Holder for a gas cutting torch, letting it bevel 45° either way. 3,000 a year.

Take the bevel axis as y, with y = 0 at the post that carries the holder and z up. The post's knuckle has a 24 mm slit bore from y −20 to 12. An M6 screw closes it, passing square to the bevel axis at y = 0, with its centre line 14 mm from that axis, on the lower left at 45°. The holder must turn in this bore and not pull out when the screw is eased. A scale ring, 24 × 35 × 5, has to sit on the holder against the knuckle's rear face.

The torch is a 30 mm round barrel, upright at y −65, and its nozzle ends 93 mm below the bevel axis. It must be released and gripped by hand. Torch and hoses weigh about 1 kg; expect a 100 N knock. Radiant heat and spatter from the cut.

A trunnion for the bevel and a slit ring for the torch make one A380 die casting. The trunnion is turned to 23.95 mm, and the torch bore is bored to 30 and sawn open.

The knuckle's own screw does two more jobs. It dips 1 mm into a 5 mm groove in the trunnion, so the holder can't pull out. The groove's floor is an arc of 90° that ends in two flats, and these stop the bevel at 45° each way. No extra pin or stop is needed.

A land of 24.07 mm behind the trunnion takes the scale ring as a press fit, against a shoulder at y −25.

The trunnion is cored hollow for even walls, with 2.7 mm left under the groove. A 100 N sideways knock on the nozzle's tip bends the trunnion over 65 mm and twists it over 93 mm. Together that gives about 15 MPa there, and A380 yields at about 160. The torch ring is 31 mm high with 4 mm walls, and an M6 screw across its lug closes the 2 mm slit.

CAD program (FreeCAD, mm):

```python
"""Torch clamp."""

import math
import FreeCAD as App
import Part
from FreeCAD import Vector

PLAY = 0.05  # running and slip fits, off the shaft
STOCK = 0.5  # on machined faces of die castings
CORE_DRAFT = 2
SLIT = 2  # sawn through each clamp
KNUCKLE_Y = (-20, 12)
KNUCKLE_SCREW_R = 14
TRUNNION_D = 24
SCALE_T = 5
BEVEL_RANGE = 45
TORCH_Y = -65
CLAMP_D = 38
CLAMP_H = 31
CLAMP_SCREW_Y = -89
CLAMP_LUG_X = 10
TORCH_D = 30


def polar(r, degrees):
    return Vector(r * math.cos(math.radians(degrees)), 0, r * math.sin(math.radians(degrees)))


def oblong(x, start, end, width):
    r = width / 2
    return Part.Wire([
        Part.Arc(Vector(x, start, -r), Vector(x, start + r, 0), Vector(x, start, r)).toShape(),
        Part.LineSegment(Vector(x, start, r), Vector(x, end, r)).toShape(),
        Part.Arc(Vector(x, end, r), Vector(x, end - r, 0), Vector(x, end, -r)).toShape(),
        Part.LineSegment(Vector(x, end, -r), Vector(x, start, -r)).toShape(),
    ])


def cone(at, along, d, length, draft):
    """A boss or core pin that narrows from d by its draft."""
    return Part.makeCone(d / 2, d / 2 - length * math.tan(math.radians(draft)), length, at, along)


SHOULDER_Y = KNUCKLE_Y[0] - SCALE_T
TRUNNION = [
    (TRUNNION_D + 0.07, SHOULDER_Y),
    (TRUNNION_D + 0.07, KNUCKLE_Y[0] - 0.2),
    (TRUNNION_D - PLAY, KNUCKLE_Y[0] - 0.2),
    (TRUNNION_D - PLAY, KNUCKLE_Y[1] - 0.5),
    (TRUNNION_D - PLAY - 1, KNUCKLE_Y[1]),
]
BEVEL_GROOVE_R, BEVEL_GROOVE_W = KNUCKLE_SCREW_R - 3.05, 5


def bevel_groove_floor():
    """The knuckle's screw lies in this groove, keeps the trunnion in, and ends the bevel on its two flats."""
    a, b = 225 - BEVEL_RANGE, 225 + BEVEL_RANGE
    start, end = polar(BEVEL_GROOVE_R, a), polar(BEVEL_GROOVE_R, b)
    return [
        Part.LineSegment(start - polar(7, a + 90), start).toShape(),
        Part.Arc(start, polar(BEVEL_GROOVE_R, 225), end).toShape(),
        Part.LineSegment(end, end + polar(7, b + 90)).toShape(),
    ]


end = KNUCKLE_Y[1]

# Clamp ring, neck with trunnion, and screw lugs
ring = Part.makeCylinder(CLAMP_D / 2, CLAMP_H, Vector(0, TORCH_Y, -CLAMP_H / 2))
section = [(0, TORCH_Y), (30, TORCH_Y), (30, SHOULDER_Y), *TRUNNION, (0, end), (0, TORCH_Y)]
profile = Part.makePolygon([Vector(d / 2, y, 0) for d, y in section])
neck = Part.Face(profile).revolve(Vector(0, 0, 0), Vector(0, 1, 0), 360)
lug_width = 15
lug_tip_width = lug_width - 2 * CLAMP_LUG_X * math.tan(math.radians(CORE_DRAFT))
lugs = [
    Part.makeLoft([
        oblong(0, TORCH_Y - 10, CLAMP_SCREW_Y, lug_width),
        oblong(x, TORCH_Y - 10, CLAMP_SCREW_Y, lug_tip_width),
    ], True, True)
    for x in (-CLAMP_LUG_X, CLAMP_LUG_X)
]
clamp = ring.multiFuse([neck, *lugs]).removeSplitter()

# Cored bore of the trunnion
clamp = clamp.cut(cone(Vector(0, end + STOCK, 0), Vector(0, -1, 0), 17, 58, 1.3))

# Bevel groove
floor = bevel_groove_floor()
first, last = floor[0].Vertexes[0].Point, floor[-1].Vertexes[-1].Point
rim = Part.makePolygon([last, last * 2, polar(2 * TRUNNION_D, 225), first * 2, first])
groove = Part.Face(Part.Wire(floor + rim.Edges))
groove.translate(Vector(0, -BEVEL_GROOVE_W / 2, 0))
clamp = clamp.cut(groove.extrude(Vector(0, BEVEL_GROOVE_W, 0)))

# Torch bore with its lead-in
clamp = clamp.cut(Part.makeCylinder(TORCH_D / 2, CLAMP_H + 2, Vector(0, TORCH_Y, -CLAMP_H / 2 - 1)))
clamp = clamp.cut(Part.makeCone(TORCH_D / 2 + 0.5, TORCH_D / 2, 0.5, Vector(0, TORCH_Y, CLAMP_H / 2), Vector(0, 0, -1)))

# Clamp screw: clearance hole on one side, M6 thread on the other
clamp = clamp.cut(Part.makeCylinder(6.6 / 2, CLAMP_LUG_X, Vector(-CLAMP_LUG_X, CLAMP_SCREW_Y, 0), Vector(1, 0, 0)))
clamp = clamp.cut(Part.makeCylinder(6 / 2, CLAMP_LUG_X + 2.2, Vector(0, CLAMP_SCREW_Y, 0), Vector(1, 0, 0)))

# Slit from the torch axis out through the lugs
reach = CLAMP_D + 2
clamp = clamp.cut(Part.makeBox(SLIT, reach, CLAMP_H + 2, Vector(-SLIT / 2, TORCH_Y - reach, -CLAMP_H / 2 - 1)))

result = clamp.removeSplitter()
Part.show(result)
```
